Two arms carry each roller brush of a washing robot. One also houses the chain drive; one design should serve for both.

Datum: the pivot axis on the face that a 3 mm cover closes; x toward the brush.
- Brush axle at x 272, in a 20 × 32 × 7 bearing. Rollers leave 32 mm for arm, cover and play; the glass is 63 mm below the axle.
- On the far face, about the pivot: a 72 mm motor, pilot 48, four M5 on a 64 mm circle.
- 05B chain, sprockets of 16 teeth, 10.5 mm wide; a bolt from below tensions it.
- At 52 mm radius: M16 × 1.5 plungers at 0 and 240 degrees, a 19.05 mm tube at 120.
- A 6 mm lock pin enters the covered face at 61 mm radius, at 31 degrees or about 41.
- Hood bolts: M5 at x 174, y ±9.
- The tube's clamp, on the far face: two M5, 45.3 mm out along the tube's radius and 23 mm to either side of it.
- A skid under the brush end: two M4 in the arm's edge, 8.5 mm from the covered face, one at 15 degrees round the axle, one on the lower flank 45 mm behind the end's arc.
- In the idle arm, two M4 screws with 12 mm washers, 20.8 mm from the axle, keep the bearing in.
- The arm slopes 21 degrees down to the brush when the bristles just touch the glass.
- Load: 50 N m at the plungers.
- Spray; the chain stays dry and greased. 400 a year.

One piece serves as lever, chain case and motor mount, so I mill it from a laser-cut blank of 19 mm 6061. The outline follows the work: 66 mm radius round motor and plungers, 38 mm at the axle, with straight flanks.

An 11 mm deep pocket takes the 10.5 mm sprockets. The 10 mm rim carries the cover's M4 threads. With 50 N m over flanks some 110 mm apart it sees about 455 / 190 = 2.4 MPa, so sealing sets its width. Islands stay in the pocket for one plunger and for the hood bolts.

The brush bearing enters from the pocket and stops on a 1 mm lip. The lock pin's slot and hole are 5 mm deep. Were the pocket's upper edge at y 31, to match the lower one, the hole would cut almost 3 mm into the pocket and let spray in to the chain. So beside the hole the upper edge lies at y 25.5, which leaves 2.7 mm of wall at the hole and 1.4 mm of room for the chain.

An M5 thread in the lower flank takes the tensioning bolt. An M6 hole at the lowest point drains an idle arm, and is plugged where the chain runs.

The model, in CadQuery:

```python
"""Arm."""

import math
import cadquery as cq

SHEET = 3.04
CLEAR = {3: 3.4, 4: 4.5, 5: 5.5, 6: 6.6, 8: 9, 12: 13}
BRUSH_BEARING = (20, 23.8, 32, 7)
MOTOR_PILOT = 48
MOTOR_PCD = 64
ARM_L = 272
ARM_ANGLE = 21
ARM_LIGHT = -1  # on the lock pins the bristles bend by only 5, which leaves weight on the tracks for steep glass
ARM_PARK = 10  # parked on the lock pins, the bristles hang 45 clear of the glass
HEAD_R, TIP_R, BODY_T, ARM_RIM = 66, 38, 19.05, 10
POCKET_DEPTH, POCKET_R, CHAIN_WAY, ISLAND, POCKET_CORNER = 11, 38, (-31, 25.5), (24, 27, 5), 6.5  # the chain way's upper edge leaves a wall below the parking hole
SLIPPER_BACK = 156
DRAIN_Z = 7.5  # M6 at the pocket's lowest point: open in the idle arm; in the drive arm a plug, for draining and greasing
SKID_Z = 8.5
SKID_BACK = 55
SKID_NOSE = 30
RING_R, TUBE_ANGLE, PLUNGER_ANGLES = 52, 120, (0, 240)  # carrying tube and plungers share one circle
LOCK_R, LOCK_ANGLE = 61, 41
PIN_SLOT = 6.35
PIN_SLOT_DEPTH = 5
AXLE_HOLE = 28
COVER_SCREWS = [(29, 50), (-58, 0), (29, -50), (130, 47.5), (130, -47.5), (245, 35.5), (245, -35.5)]
KEEPER_R = 20.8
RIB_BOLTS = [(174, 9), (174, -9)]
CLAMP_SCREW = (-6.7, 23)
SPROCKET_W = 10.5
FLOOR_Z = SHEET + POCKET_DEPTH
CHAIN_Z = FLOOR_Z - SPROCKET_W / 2
BOTH = (-1, 1)


def polar(r, angle):
    return r * math.cos(math.radians(angle)), r * math.sin(math.radians(angle))


def turned(x, y, angle):
    """The point (x, y), turned about the origin."""
    c, s = polar(1, angle)
    return x * c - y * s, x * s + y * c


def belted(r1, r2, length):
    """Two circles, length apart along x, and what lies between their tangents."""
    angle = math.degrees(math.acos((r1 - r2) / length))
    (x1, y1), (x2, y2) = polar(r1, angle), polar(r2, angle)
    return (
        cq.Workplane("XY")
        .moveTo(x1, y1)
        .threePointArc((-r1, 0), (x1, -y1))
        .lineTo(length + x2, -y2)
        .threePointArc((length + r2, 0), (length + x2, y2))
        .close()
    )


BRUSH_MOTOR_SCREWS = [polar(MOTOR_PCD / 2, 90 * k) for k in range(4)]
TUBE_AT = polar(RING_R, TUBE_ANGLE)
*LOCK_ENDS, PARK_AT = [polar(LOCK_R, LOCK_ANGLE - a) for a in (1.5, ARM_LIGHT, ARM_PARK)]  # the lock pin only bears the brush's weight
PLUNGERS = [polar(RING_R, a) for a in PLUNGER_ANGLES]
CLAMP_SCREWS = [turned(RING_R + CLAMP_SCREW[0], s * CLAMP_SCREW[1], TUBE_ANGLE) for s in BOTH]
KEEPERS = [(ARM_L + x, y) for x, y in (polar(KEEPER_R, ARM_ANGLE + 90 * s) for s in BOTH)]  # shut by screws in the drive arm
CARRY_HOLE, ARM_THREAD, ARM_PILOT, BRUSH_SEAT_D = 19.5, 11, MOTOR_PILOT + 0.2, BRUSH_BEARING[2] - 0.01
FLANK_ANGLE = -math.degrees(math.acos((HEAD_R - TIP_R) / ARM_L))


def edge_hole(z, angle, back, d, depth):
    """A hole into the arm's edge, back from where the tip's radius at angle meets it."""
    x, y = turned(TIP_R, -back, angle)
    plane = cq.Plane(origin=(ARM_L + x, y, z), xDir=(0, 0, 1), normal=(*polar(1, angle), 0))
    return cq.Workplane(plane).circle(d / 2).extrude(-depth)


def lock_slot(start, width):
    (x1, y1), (x2, y2) = start, LOCK_ENDS[1]
    length = math.hypot(x2 - x1, y2 - y1) + width
    angle = math.degrees(math.atan2(y2 - y1, x2 - x1))
    return cq.Workplane("XY").pushPoints([((x1 + x2) / 2, (y1 + y2) / 2)]).slot2D(length, width, angle)


def arm_pocket(depth):
    """Room for the chain, with islands for a plunger and for the rib bolts."""
    chain_way = (
        cq.Workplane("XY")
        .box(2 * HEAD_R, CHAIN_WAY[1] - CHAIN_WAY[0], depth, centered=False)
        .translate((0, CHAIN_WAY[0], 0))
    )
    rib_island = (
        cq.Workplane("XY")
        .box(ISLAND[0], ISLAND[1], depth, centered=(True, True, False))
        .edges("|Z")
        .fillet(ISLAND[2])
        .translate((RIB_BOLTS[0][0], 0, 0))
    )
    return (
        belted(HEAD_R - ARM_RIM, TIP_R - ARM_RIM, ARM_L)
        .extrude(depth)
        .cut(cq.Workplane("XY").rect(2 * HEAD_R, 2 * HEAD_R).extrude(depth))
        .union(cq.Workplane("XY").circle(POCKET_R).extrude(depth))
        .union(chain_way)
        .edges("|Z")
        .filter(lambda e: 1 <= e.Center().x <= HEAD_R + 1)
        .fillet(POCKET_CORNER)
        .cut(cq.Workplane("XY").pushPoints(PLUNGERS[:1]).circle(ISLAND[0] / 2).extrude(depth))
        .cut(rib_island)
    )


floor = POCKET_DEPTH
arm = (
    belted(HEAD_R, TIP_R, ARM_L)
    .extrude(BODY_T)
    .cut(arm_pocket(floor))
    .cut(lock_slot(LOCK_ENDS[0], PIN_SLOT).extrude(PIN_SLOT_DEPTH))
    .cut(cq.Workplane("XY").pushPoints([PARK_AT]).circle(PIN_SLOT / 2).extrude(PIN_SLOT_DEPTH))
    .cut(cq.Workplane("XY", origin=(ARM_L, 0, floor)).circle(BRUSH_SEAT_D / 2).extrude(BRUSH_BEARING[3]))
    .cut(cq.Workplane(obj=cq.Solid.makeCone(BRUSH_BEARING[2] / 2 + 0.3, BRUSH_BEARING[2] / 2 - 0.7, 1, cq.Vector(ARM_L, 0, floor))))
    .cut(cq.Workplane("XY").pushPoints(COVER_SCREWS).circle(4 / 2).extrude(ARM_THREAD))
)

for z, angle, back, d, depth in (
    (SKID_Z, SKID_NOSE / 2, 0, 4, ARM_THREAD),
    (SKID_Z, FLANK_ANGLE, SKID_BACK - 10, 4, ARM_THREAD),
    (DRAIN_Z, ARM_ANGLE - 90, 0, 6, ARM_RIM + 1),
    (CHAIN_Z - SHEET, FLANK_ANGLE, SLIPPER_BACK, 5, ARM_RIM + 1),
):
    arm = arm.cut(edge_hole(z, angle, back, d, depth))

for places, d in (([(0, 0)], ARM_PILOT), (BRUSH_MOTOR_SCREWS, CLEAR[5]), ([(ARM_L, 0)], AXLE_HOLE), ([TUBE_AT], CARRY_HOLE), (PLUNGERS, 16), (CLAMP_SCREWS, 5),
                  (KEEPERS, 4), (RIB_BOLTS, CLEAR[5]), (COVER_SCREWS, 3.3)):
    arm = arm.cut(cq.Workplane("XY").pushPoints(places).circle(d / 2).extrude(BODY_T))

result = arm
```
